- Cross bar on a kiosk robot's welded frame; body panels and a payment console are screwed to such bars.
- It spans two upright steel posts, 25 mm square with 2.5 mm corners, centred 80 either side of the middle. It is welded to their front faces.
- Panel and console have M4 threads at 52 either side of the middle, at the bar's mid-height. The screws come from behind. Their mating pads are 12 to 14 wide.
- A cable bundle runs up past the bar at 28 from the middle and has to be tied there.
- Worst load: 100 N push or pull on a panel at the bar's height. That makes 50 N in or out at each screw.
- The nearest other bar is 47 away, centre to centre.
- 300 a year, painted with the frame.

A push of 50 N at each of two screws, 15.5 mm in from the posts, bends the bar with 775 N mm. A pull is worse: it lifts the bar off the posts' faces and hangs it on the welds at its ends, 34 mm from the screws, which makes up to 1700 N mm. A flat strip is enough, so it is laser cut from 4 mm S235, which welds to the posts.

It is 20 high and 172 long. Its ends stop 6.5 short of the posts' outer sides, which leaves a land for the fillet weld.

Two 4.5 mm holes at ±52 pass the M4 screws with some play for a welded frame.

A pair of 4 x 8 slots, 14 apart about the 28 mm position, lets a cable tie loop round the metal between them. They are the weakest section: 12 mm of height remains, or 32 mm3, and the stress there is at most 53 MPa, under a quarter of the steel's yield of 235 MPa.

The part in build123d (millimetres):

```python
"""Front bar."""

from build123d import *

CUT = Mode.SUBTRACT
Z = Vector(0, 0, 1)
SIDES = (1, -1)
CLEAR = {3: 3.4, 4: 4.5, 5: 5.5, 6: 6.6, 8: 9}  # ISO 273 clearance holes
CONSOLE_SCREW_X = 52
POST_X = 80
BAR_T, BAR_H = 4, 20
TIE_SLOT = (4, 8, 1)
TIE_SLOT_X = 7
BAR_TIE_X = 28


def rods(d, starts, way, length, mode=Mode.ADD):
    add([Solid.make_cylinder(d / 2, length, Plane(origin=Vector(p), z_dir=way)) for p in starts], mode=mode)


def bores(d, starts, way, depth):
    rods(d, starts, way, depth, CUT)


def pad(plane, w, h, r, amount, at=(0, 0), mode=Mode.ADD, taper=0):
    """A rounded rectangle, or a slot if r is half its height, extruded from the plane."""
    with BuildSketch(plane, mode=Mode.PRIVATE) as outline:
        with Locations(at):
            SlotOverall(w, h) if r == h / 2 else RectangleRounded(w, h, r)
    extrude(outline.sketch, amount=amount, taper=taper, mode=mode)


hole = CLEAR[4]
tie_x = BAR_TIE_X

with BuildPart() as bar:
    pad(Plane.XY, 2 * POST_X + 12, BAR_H, 2, BAR_T)
    for side in SIDES:
        pad(Plane.XY, *TIE_SLOT, BAR_T, (tie_x + side * TIE_SLOT_X, 0), CUT)
        if hole:
            bores(hole, [(side * CONSOLE_SCREW_X, 0, 0)], Z, BAR_T)

result = bar.part
```
